Two of these carry a robot's touch-sensitive bumper and let either end of it give alone. Lengths run from the front tip.

- The tip stands on the floor of a pocket in the bumper, 15 mm deep, 8 high and 9 wide.
- An upright M4 screw in the bumper, 7 mm from the tip, must hold the part against being pulled out. The screw's end stays 2.3 mm below the axis. The bumper may swing 1.6 degrees about it.
- The guide is a plastic bore of 8 mm. It ends at 53 mm in a step, where a pocket of 12 mm begins; this step must stop the forward travel.
- A spring with 9.2 mm inside diameter pushes forward with 9.5 to 14 N and must be kept centred.
- Travel 8 mm, dry, among floor dust and mop water.
- 200 a year.

Mop water and a dry bearing point to stainless steel, and 303 turns well. Every feature is round, so the rod fits at any angle and comes off the lathe complete, in two chuckings, then passivated.

The shank is 7.9 mm, which leaves 0.1 mm of play in the bore. A neck 4 mm in diameter and 4.3 mm long, centred 7 mm from the tip, takes the screw's end. The screw stands 1.65 mm deep in the groove yet clears the neck by 0.3 mm, so it holds without clamping and the bumper can swing about it. Pushes go through the tip and the neck; the screw only pulls.

At 53 mm a collar of 11.5 mm, 4 long, meets the step in the guide. Behind it a spigot of 8.5 mm, 10 long, centres the spring. Both ends are chamfered 0.5 mm for assembly.

The model, in CadQuery:

```python
"""Guide rod. Round throughout, so that it needs no clocking; its collar is the bumper's front stop."""

import cadquery as cq

BUMPER_BACK = -226
BUMPER_TRAVEL = 8
GUIDE_BEARING = 30
ROD_D, ROD_COLLAR, ROD_SPIGOT = 7.9, (11.5, 4), (8.5, 10)
ROD_NECK, ROD_NOSE = (4, 4.3), 7
ROD_POCKET_DEPTH = 15
LEAD_IN = 0.5
GUIDE_Y = BUMPER_BACK + BUMPER_TRAVEL
ROD_Y = BUMPER_BACK - ROD_POCKET_DEPTH
ROD_L = GUIDE_Y + GUIDE_BEARING - ROD_Y

rod = (
    cq.Workplane("XY")
    .circle(ROD_D / 2)
    .extrude(-ROD_L)
    .faces("<Z")
    .workplane()
    .circle(ROD_COLLAR[0] / 2)
    .extrude(ROD_COLLAR[1])
    .faces("<Z")
    .workplane()
    .circle(ROD_SPIGOT[0] / 2)
    .extrude(ROD_SPIGOT[1])
    .faces("<Z or >Z")
    .edges()
    .chamfer(LEAD_IN)
)
neck = (
    cq.Workplane("XY", origin=(0, 0, -ROD_NOSE - ROD_NECK[1] / 2))
    .circle(ROD_D)
    .circle(ROD_NECK[0] / 2)
    .extrude(ROD_NECK[1])
)

result = rod.cut(neck)
```
